Base of a high purity gas pressure regulator. Datum: centre of the mounting face, z up, gas along +x.

- Plate: two #10-32 screws from below, at y = ±11.1.
- Tubes: 12.7 outside, 10.2 bore, axis z = 16, butted at x = ±32 and welded from inside the bore.
- Plastic seat: 16.94 diameter, 3 thick, underside at z = 29; it must seal there against the inlet.
- Poppet: 8.5 diameter, hangs below the seat to z = 23.1.
- Clamping member: 16.9 spigot on the seat, 24 hub standing at z = 34, 51.8 rim.
- Diaphragm: 57.8 foil at z = 43.5, pinched from 52 to 52.8 diameter. The outlet starts in the room below it.
- Clamp nut: M68 × 1.5, lower edge at z = 31, pulls 24 kN.
- 17.2 bar dry inert gas, no burst at 52; the gas may meet no pores or rough metal.
- 1,200 a year.

The body must carry gas up to the seat and back from the diaphragm through clean metal. It is turned from a 316L slug, cross drilled and electropolished; a casting could hide pores.

All passages are straight drillings. The 10.2 mm inlet meets an 11 mm well under the seat, which also gives the poppet room. The outlet drops from the diaphragm's room at x = 19.5 and meets a bore from the side. 

Round the well stands a bead 0.5 wide and 0.3 high. It bites 0.2 into the seat and seals without a gasket. The floor at z = 34 takes the hub, so the bite cannot grow with the nut's force.

A flat land at z = 43.5 carries the foil, and a 58.1 recess centres it. Below the thread the body is 65.5 across, under the thread's root. A groove 3 wide round each port, its floor 2 behind the weld face, leaves a lip with the tube's own 1.25 mm wall, so both sides of the weld melt alike.

The model, in OpenSCAD:

```openscad
// Regulator body.

$fn = 96;
eps = 0.01;

BORE = 10.2;
TUBE = 12.7;
EDGE = 0.3;  // broken edges
DRILL_POINT = 140;
MOUNT_D = 4.83;
MOUNT_CORE = 4.1;
MOUNT_TAPPED = 6;
MOUNT_DRILLED = 8.5;
LINE_Z = 16;
PORT_X = 32;  // the regulator's weld faces
TREPAN_W = 3;  // leaves a lip of the tube's own wall in the regulator, which is welded from the bore
TREPAN_DEEP = 2;
BODY_D = 65.5;
BODY_HOLES = 22.2;
BODY_CHAMFER = 1;
R_THREAD = 68;
R_THREAD_Z = [31, 43];
RIM_D = 64;
RIM_Z = 45;
LAND_Z = 43.5;
LAND_D = 58;
ROOM_D = 52;
FLOOR_Z = 34;
SEAT_Z = 29;
SEAT_D = 17;
WELL_D = 11;
WELL_Z = 10.5;
R_OUT_X = 19.5;
BITE_D = 12;  // a bead round the well bites into the seat's underside
BITE_H = 0.3;
BITE = 0.2;

// A blind hole up from the origin that ends in the drill's point.
module drill(d, depth) {
    point = d / 2 / tan(DRILL_POINT / 2);
    rotate_extrude()
        polygon([[0, -eps], [d / 2, -eps], [d / 2, depth], [0, depth + point]]);
}

// The turned body, with the diaphragm's room and the seat.
module turned_body() {
    land_r = (LAND_D + 0.1) / 2;
    bite_top = SEAT_Z + BITE;
    rotate_extrude($fn = 192)
        polygon([
            [0, 0],
            [BODY_D / 2 - BODY_CHAMFER, 0],
            [BODY_D / 2, BODY_CHAMFER],
            [BODY_D / 2, R_THREAD_Z[0]],
            [R_THREAD / 2, R_THREAD_Z[0]],
            [R_THREAD / 2, R_THREAD_Z[1] - BODY_CHAMFER],
            [R_THREAD / 2 - BODY_CHAMFER, R_THREAD_Z[1]],
            [RIM_D / 2, R_THREAD_Z[1]],
            [RIM_D / 2, RIM_Z],
            [land_r + EDGE, RIM_Z],
            [land_r, RIM_Z - EDGE],
            [land_r, LAND_Z],
            [ROOM_D / 2, LAND_Z],
            [ROOM_D / 2, FLOOR_Z],
            [SEAT_D / 2 + EDGE, FLOOR_Z],
            [SEAT_D / 2, FLOOR_Z - EDGE],
            [SEAT_D / 2, bite_top - BITE_H],
            [BITE_D / 2, bite_top - BITE_H],
            [BITE_D / 2, bite_top],
            [0, bite_top]
        ]);
}

// What is milled away round the weld stubs that end at +x and -x.
module trepans(tube, x) {
    for (side = [0, 1])
        mirror([side, 0, 0])
            rotate([0, 90, 0])
                difference() {
                    translate([0, 0, x - TREPAN_DEEP])
                        cylinder(r = tube / 2 + TREPAN_W, h = 2 * TREPAN_DEEP);
                    translate([0, 0, x - TREPAN_DEEP - eps])
                        cylinder(d = tube, h = TREPAN_DEEP + eps);
                }
}

module base_holes() {
    for (side = [-1, 1])
        translate([0, side * BODY_HOLES / 2, 0]) {
            drill(MOUNT_CORE, MOUNT_DRILLED);
            translate([0, 0, -eps])
                cylinder(d = MOUNT_D, h = MOUNT_TAPPED + eps);
        }
}

module passages() {
    // inlet, to the well under the seat
    translate([-PORT_X, 0, LINE_Z])
        rotate([0, 90, 0])
            drill(BORE, PORT_X);
    // down from the diaphragm's room
    translate([R_OUT_X, 0, FLOOR_Z])
        rotate([180, 0, 0])
            drill(BORE, FLOOR_Z - LINE_Z - 1);
    // outlet
    translate([PORT_X, 0, LINE_Z])
        rotate([0, -90, 0])
            drill(BORE, PORT_X - R_OUT_X + 4);
}

difference() {
    turned_body();
    // well
    translate([0, 0, FLOOR_Z])
        rotate([180, 0, 0])
            drill(WELL_D, FLOOR_Z - WELL_Z);
    passages();
    translate([0, 0, LINE_Z])
        trepans(TUBE, PORT_X);
    base_holes();
}
```
